A drive shaft runs between two welded steel side plates, in one sealed 6004 ball bearing (20 x 42 x 12 mm) at each side. Something has to hold each bearing on its plate's inner face. Positions are from the shaft's axis.

- Plate: 2.5 mm thick, with a slot 32.2 mm wide that is open to the rear and ends in a half round on the axis. The shaft slides in through it, bearings and all.
- Screw holes in the plate for M5: 26 mm above, below and ahead of the axis.
- A 25 mm spacer turns with the shaft and passes out through the slot.
- A cover lies 31.8 mm behind the axis.
- Hand welding can leave the plates up to 0.5 mm too close; this must not load the bearings endwise.
- Radial load: 2.4 kN from chain and belt. The chain pulls the shaft ahead and the belt pulls it up, never to the rear.
- 600 a year, in a damp, closed space.

A round part with a stepped bore is a lathe job. Aluminium 6061-T6 is enough: 2.4 kN on 42 x 12 mm is under 5 MPa, and it does not rust in the damp.

A 32 mm spigot, 2 mm long, fits the slot's round end. It carries the load, so the three M5 screws only hold the housing against the plate. Its 26 mm bore lets the 25 mm spacer turn freely.

The bearing's pocket is 12.4 mm deep for a 12 mm bearing. Each side therefore gives 0.4 mm of float, more in all than the plates' error. A land from 36 to 42 mm touches only the outer ring.

The outside is 62 mm, which stays 0.8 mm clear of the cover and leaves 2.5 mm of metal on both sides of each thread.

CAD program (build123d, mm):

```python
"""Bearing housing. The shaft's axis is z and x points ahead; the pocket opens at z = 0 and the spigot points to +z, into the plate."""

import math
from build123d import *

SLIP = 0.03
EDGE = 0.5  # lead-in on turned ends and bores
B6004 = (20, 42, 12, 27)
HOUSING_D, HOUSING_L, HOUSING_PCD, HOUSING_RELIEF, END_FLOAT = 62, 15.5, 52, 36, 0.4
SPIGOT_D, SPIGOT_L, SPIGOT_BORE = 32, 2, 26
HOUSING_SCREWS = [(HOUSING_PCD / 2 * math.cos(a), HOUSING_PCD / 2 * math.sin(a)) for a in (-math.pi / 2, 0, math.pi / 2)]


def revolved(*profile):
    """A round body from its half section, as (radius, z)."""
    with BuildPart() as body:
        with BuildSketch(Plane.XZ):
            Polygon(*profile, align=None)
        revolve(axis=Axis.Z)
    return body.part


with BuildPart() as housing:
    seat, width = (B6004[1] + SLIP) / 2, B6004[2] + END_FLOAT  # the shaft floats, so the welded plates can't preload its bearings
    add(revolved((seat + EDGE, 0), (HOUSING_D / 2 - EDGE, 0), (HOUSING_D / 2, EDGE), (HOUSING_D / 2, HOUSING_L), (SPIGOT_D / 2, HOUSING_L),
                 (SPIGOT_D / 2, HOUSING_L + SPIGOT_L), (SPIGOT_BORE / 2, HOUSING_L + SPIGOT_L), (SPIGOT_BORE / 2, width + EDGE),
                 (HOUSING_RELIEF / 2, width + EDGE), (HOUSING_RELIEF / 2, width), (seat, width), (seat, EDGE)))
    with Locations(*HOUSING_SCREWS):
        Hole(5 / 2)  # M5

result = housing.part
```
